- Locks a lifter's tilting beam by entering a hole in its lug. If the tilt's air is lost, this bolt alone holds the panel.
- Datum: end of the drawn-in piston rod of a small spring-and-air cylinder; the bolt points away from it. The rod has an M6 thread, 12 mm deep.
- Guide: a 16.25 mm bore that ends 56 mm from the datum. Drawn back, the bolt must not stand out of it.
- Stroke: 25 mm.
- The lug's near face is 6 mm beyond the guide. The lug is 15 mm thick and its hole is 18 mm wide.
- Side load at the lug: 7.8 kN.
- The hole may be up to 2 mm off centre as the bolt enters.
- 60 a year.

Between guide and lug the bolt is a short cantilever. 7.8 kN acting 13.5 mm from the guide gives 105 N m, and a 16 mm section has 402 mm³, so the stress is 262 N/mm². This bolt alone holds the panel, so I choose 42CrMo4, hardened and tempered to 46 HRC. That also keeps the edge from wearing as it drops into the hole.

It is turned from 16 mm bright bar, whose surface stays on the shank. The body is 56 mm long, so it ends flush with the guide when drawn back.

The nose tapers to 13 mm over 3.5 mm and finds an 18 mm hole that is up to 2.5 mm off centre. At full stroke it stands 4 mm past the lug, so the lug bears on the full diameter over its whole thickness.

A 10 mm long M6 stud screws into the rod. A 2 mm relief at its foot lets the shoulder seat.

CAD program (build123d, mm):

```python
"""Lock bolt. z = 0 lies on the piston rod's end. Hardened and tempered, it bears the rated load alone; its whole length stays in its guide's bore or ahead of it."""

from build123d import *

PLATE = 12
M6 = (6, 1)
LOCK_D = 16
LOCK_NOSE = 3.5
LOCK_TIP = 13
LOCK_STUD, LOCK_RELIEF, LOCK_RELIEF_D = 10, 2, 4.4  # its stud for the piston rod
SLEEVE_L = 50
LATCH_WH = 6  # rod's end before the air cylinder's front face, rod in
LOCK_L = SLEEVE_L - LATCH_WH + PLATE  # drawn back, the bolt's nose is flush with the guide's end

r, stud, neck = LOCK_D / 2, M6[0] / 2, LOCK_RELIEF_D / 2
with BuildPart() as bolt:
    with BuildSketch(Plane.XZ):
        Polygon((0, -LOCK_L), (LOCK_TIP / 2, -LOCK_L), (r, LOCK_NOSE - LOCK_L), (r, -1), (r - 1, 0), (neck, 0), (neck, LOCK_RELIEF), (stud, LOCK_RELIEF), (stud, LOCK_STUD - 1), (stud - 1, LOCK_STUD), (0, LOCK_STUD), align=None)
    revolve(axis=Axis.Z)

result = bolt.part
```
